Two ultrasonic sensors watch the front right corner of an indoor robot, and this part aims them from the outside of its formed plastic skirt. Their common face is upright and turned 48° to the right of straight ahead, and its centre lies 236 mm to the right of the robot's middle, 258 mm ahead of it and 135 mm above the floor. The sensors sit side by side 24 mm apart; each has a body 13.8 mm in diameter and 20 mm long that goes in from outside and through a 14 mm hole in the skirt, and a 16 mm lip that stays in front. The skirt curves round the corner behind the face, luggage and shoes will knock against the part, it is seen in white next to the skirt, and 100 are needed a year.

The skirt's own surface points the wrong way at the corner, and a raised seat formed into it would be an undercut that locks it on its mould. So the seat is a separate piece, bonded on.

Its back is cut to the skirt's curve with 0.15 mm for glue. That surface is different at every point, which suits printed nylon powder at 100 a year. PA12 also takes knocks without chipping, and it is filled and painted to match the skirt.

The flat face is 46 x 24 mm. Two 16 mm lips at 24 mm pitch take up 40 mm, so 3 mm remain at each end and 4 mm above and below. From there the sides flare at a slope of 11 mm in 18 until they meet the skirt, about 2.5 to 10 mm behind the face. They have then spread by 1.5 to 6 mm, so a shoe or bag slides off, and the bonded area is larger than the face.

The two bores are 14.2 mm, slightly wider than the skirt's holes, so a small error in bonding doesn't block a sensor.

The model, in build123d:

```python
"""Right corner pad."""

import math
from bisect import bisect
from functools import cache
from itertools import accumulate
from build123d import *

BOND = 0.15  # glue line
COVER_X = 311
COVER_Z = 130
COVER_R = 158
FLARE = 56  # how far from a wheel cover the side swells out to it
SIDE_ROWS = [(-10, 235), (26, 245), (75, 254), (135, 260), (230, 265), (330, 270), (420, 267), (500, 259), (625, 246), (780, 230), (1000, 208), (1170, 188), (1210, 184)]
SKIRT_ROWS = [(-10, 308, 244, 186, 104), (26, 308, 264, 206, 92), (50, 308, 274, 215, 68), (75, 307, 278, 219, 51), (135, 307, 277, 218, 40),
              (184, 304, 270, 215, 30), (230, 302, 266, 215, 26), (330, 298, 262, 215, 26)]
FRONT_ROWS = SKIRT_ROWS + [(420, 293, 256, 213, 26), (470, 288, 249, 211, 26), (550, 272, 235, 207, 26), (625, 257, 223, 204, 25), (700, 243, 213, 201, 24),
                           (780, 227, 199, 199, 23), (860, 210, 183, 197, 22), (940, 191, 165, 195, 21), (1000, 172, 147, 193, 20), (1050, 152, 129, 189, 20),
                           (1090, 133, 111, 186, 21), (1130, 111, 92, 181, 26), (1155, 95, 80, 177, 34), (1170, 86, 73, 175, 38), (1210, 66, 58, 171, 38)]
REAR_ROWS = SKIRT_ROWS + [(420, 285, 263, 220, 40), (490, 270, 270, 223, 56), (550, 261, 261, 222, 60), (800, 223.5, 223.5, 206, 52), (1040, 187.5, 187.5, 188, 40),
                          (1080, 181.5, 181.5, 185, 40), (1130, 172, 172, 179, 48), (1170, 160, 160, 172, 66), (1210, 144, 144, 164, 70)]
SONAR_PITCH = 24
SONAR_LOW_Z = 135
SONAR_HOLE = 14
CORNER_PAD = (234.5, -256.5, 48)  # x, y of a point 1.5 behind its face, and its turn from straight ahead
FRONT = -1


def sin(angle):
    return math.sin(math.radians(angle))


def cos(angle):
    return math.cos(math.radians(angle))


def ease(t):
    t = min(max(t, 0), 1)
    return t * t * (3 - 2 * t)


def steps(first, last, count):
    return [first + (last - first) * k / count for k in range(count + 1)]


def between(rows, at):
    """A row's sizes anywhere between the given rows, on curves that never overshoot them."""
    k = min(max(bisect([row[0] for row in rows], at) - 1, 0), len(rows) - 2)
    span = rows[k + 1][0] - rows[k][0]
    t = (at - rows[k][0]) / span
    sizes = []
    for i in range(1, len(rows[0])):
        before, rate, after = ((rows[j + 1][i] - rows[j][i]) / (rows[j + 1][0] - rows[j][0]) for j in (max(k - 1, 0), k, min(k + 1, len(rows) - 2)))
        start, end = (2 * rate * other / (rate + other) if rate * other > 0 else 0 for other in (before, after))
        sizes.append(rows[k][i] + span * (rate * t * t * (3 - 2 * t) + start * t * (1 - t) ** 2 + end * t * t * (t - 1)))
    return sizes


@cache
def skin_row(half, z):
    return *between(FRONT_ROWS if half == FRONT else REAR_ROWS, z), *between(SIDE_ROWS, z)


def skin_xy(half, z, u):
    """The outside at height z. u runs from the middle (0) over the face (to 1), round the corner (to 2) and along the side to the seam (3)."""
    deep, corner_y, corner_x, blend, wide = skin_row(half, z)
    face_end, side_start = corner_x - blend, corner_y - blend

    def face_y(x):
        return deep - (deep - corner_y) * (x / corner_x) ** 2

    def side_x(y):
        t = 1 - y / corner_y
        return corner_x + (wide - corner_x) * (0.35 * t + 0.65 * ease(t))

    if u <= 1:
        x, y = face_end * u, face_y(face_end * u)
    elif u <= 2:
        t = u - 1
        x = (1 - t) ** 2 * face_end + 2 * t * (1 - t) * corner_x + t * t * side_x(side_start)
        y = (1 - t) ** 2 * face_y(face_end) + 2 * t * (1 - t) * corner_y + t * t * side_start
    else:
        y = side_start * (3 - u)
        x = side_x(y)
    off_cover = math.hypot(y, z - COVER_Z) - COVER_R
    swell = math.exp(-off_cover / FLARE) if off_cover > 0 else 1.4 - 0.4 * math.exp(off_cover / FLARE / 0.4)
    return x * (1 + (COVER_X / side_x(y) - 1) * swell), half * y


def skin_normal(half, z, u):
    (x0, y0), (x1, y1), (x2, y2), (x3, y3) = (skin_xy(half, *at) for at in ((z, u - 0.002), (z, u + 0.002), (z - 0.5, u), (z + 0.5, u)))
    return Vector(x1 - x0, y1 - y0, 0).cross(Vector(x3 - x2, y3 - y2, 1)).normalized() * -half


def skin_point(half, z, u, depth=0):
    """The point at height z that lies so deep under the outside."""
    point = Vector(*skin_xy(half, z, u), z)
    if not depth:
        return point
    n = skin_normal(half, z, u)
    return point - Vector(n.X, n.Y, 0) * (depth / (1 - n.Z ** 2))


def skin_points(half, z, depth, count=30):
    """Points at even steps from the middle to the seam."""
    fine = steps(0, 3, 300)
    flat = [skin_xy(half, z, u) for u in fine]
    run = [0, *accumulate(math.dist(a, b) for a, b in zip(flat, flat[1:]))]
    spots = [(min(bisect(run, s) - 1, len(run) - 2), s) for s in steps(0, run[-1], count)]
    return [skin_point(half, z, fine[k] + (fine[1] - fine[0]) * (s - run[k]) / (run[k + 1] - run[k]), depth) for k, s in spots]


def curve(points):
    return Edge.make_spline(points, parameters=list(range(len(points))))


def closed(*edges):
    """A section from curves, their ends joined by straight lines."""
    return Wire([e for a, b in zip(edges, edges[1:] + edges[:1]) for e in (a, Edge.make_line(a @ 1, b @ 0))])


def facing(x, y, z, turn):
    """An upright plane that faces ahead, turned so far to the side that x lies on."""
    turn = math.copysign(turn, x)
    return Plane((x, y, z), x_dir=(cos(turn), sin(turn), 0), z_dir=(sin(turn), -cos(turn), 0))


CORNER_PADS = [facing(side * CORNER_PAD[0], CORNER_PAD[1], SONAR_LOW_Z, CORNER_PAD[2]).offset(1.5) for side in (1, -1)]
CORNER_SONARS = [pad.shift_origin(pad.origin + pad.x_dir * side * end * SONAR_PITCH / 2) for end in (1, -1) for side, pad in zip((1, -1), CORNER_PADS)]


def sensor_pad(plane, width, height, spread, depth, ports, hole):  # bonded on, since the formed skirt can't have such undercuts
    """A raised seat on the skirt that aims its sensors."""
    behind = [skin_points(FRONT, z, -BOND, 45)[8:] for z in steps(plane.origin.Z - 36, plane.origin.Z + 36, 6)]
    with BuildPart() as pad:
        for h, grown in ((0, 0), (-depth, spread)):
            with BuildSketch(plane.offset(h)):
                RectangleRounded(width + 2 * grown, height + 2 * grown, 6 + grown)
        loft()
        with Locations(*ports):
            Cylinder(hole / 2 + 0.1, 3 * depth, mode=Mode.SUBTRACT)
        add(Solid.make_loft([closed(curve(row), Edge.make_line((100, 10, row[0].Z), (60, 10, row[0].Z))) for row in behind]), mode=Mode.SUBTRACT)
    return pad.part


@cache
def make_left_corner_pad():
    return sensor_pad(CORNER_PADS[0], 46, 24, 11, 18, CORNER_SONARS[::2], SONAR_HOLE)


part = make_left_corner_pad()
plane = Plane.YZ

with BuildPart() as other:
    add(mirror(part, plane, mode=Mode.PRIVATE))

result = other.part
```
